The stator core of an outer-rotor motor is a pile of equal sheets, 29 to a core, so we need 34,800 sheets a year. Design the sheet.

Everything is measured from the motor's axis. The core is bonded on an aluminium spigot of 40.94 mm, which has one lengthwise groove of 1.6 mm radius, centred 21.3 mm out, to set the core's angle. The rotor's magnets circle outside at 70.9 mm diameter. There are 24 teeth. Each carries eight turns of 1.1 mm wire, laid through the slot's mouth; the wound turns fill radius 23.7 to 33.7 and leave 2.4 mm for the tooth with its 0.1 mm insulating coat. The field alternates at 546 Hz. The finished core is 10.15 mm high.

At 546 Hz eddy currents would heat thick sheet, so this is 0.35 mm electrical steel, M270-35A. The yearly number pays for a progressive die: it pierces pilots and bore, then the slots, and blanks the outside last.

The outside is 70 mm, which leaves a 0.45 mm air gap. The coil leaves room for a 2.2 mm tooth. That is narrow, and it saturates opposite a magnet. Slots reach from radius 23.5 to 33.85 mm, just round the wire, with a 3.0 mm ring of steel inside them. The mouth is 2 mm wide, so the 1.1 mm wire passes easily, while the broad tips gather the magnets' flux.

The bore is 41 mm, and a round tab stands 0.7 mm into it for the spigot's groove. Slot corners have 0.3 mm radii. The insulating epoxy goes onto the bonded stack.

CAD program (FreeCAD, mm):

```python
"""Lamination."""

import math
import FreeCAD as App
import Part
from FreeCAD import Vector

TEETH = 24
STATOR_D = 70
STATOR_BORE = 41
SHEET_T = 0.35
YOKE_R, TOOTH_W, TIP_X, SLOT_MOUTH, SLOT_R = 23.6, 2.2, 33.85, 2, 0.3  # the tooth under its coil
TAB_R, TAB_H = 1.5, 0.7  # clocks the stack on the housing
TAB_AT = STATOR_BORE / 2 - TAB_H + TAB_R


def slot_corners():
    """The slot between the tooth on +x and the next; a third number rounds that corner."""
    pitch = 2 * math.pi / TEETH
    root_x = math.sqrt(YOKE_R ** 2 - TOOTH_W ** 2 / 4)
    side = [(root_x, TOOTH_W / 2, SLOT_R), (TIP_X, TOOTH_W / 2, SLOT_R)]
    side += [(x, x * math.tan(pitch / 2) - SLOT_MOUTH / 2 / math.cos(pitch / 2)) for x in (TIP_X, STATOR_D / 2 + 0.6)]
    mirrored = [(x * math.cos(pitch) + y * math.sin(pitch), x * math.sin(pitch) - y * math.cos(pitch), *r) for x, y, *r in side]
    return side + mirrored[::-1]


# The green epoxy that insulates the slots goes onto the bonded stack, not onto each sheet
corners = slot_corners()
outline = Part.makePolygon([Vector(*corner[:2], 0) for corner in corners + corners[:1]])
slot = Part.Face(outline).extrude(Vector(0, 0, SHEET_T))
slot = slot.makeFillet(SLOT_R, [e for e in slot.Edges if any(
    len(c) > 2 and math.dist(c[:2], (e.CenterOfMass.x, e.CenterOfMass.y)) < 0.01 for c in corners)])
slots = [slot.rotated(Vector(0, 0, 0), Vector(0, 0, 1), i * 360 / TEETH) for i in range(TEETH)]

tab = Part.makeCylinder(TAB_R, SHEET_T, Vector(TAB_AT, 0, 0))
bore = Part.makeCylinder(STATOR_BORE / 2, SHEET_T).cut(tab)

sheet = Part.makeCylinder(STATOR_D / 2, SHEET_T)
sheet.rotate(Vector(0, 0, 0), Vector(0, 0, 1), 180 / TEETH)  # puts the seam in a slot mouth
sheet = sheet.cut([bore] + slots).removeSplitter()

result = sheet
Part.show(result)
```
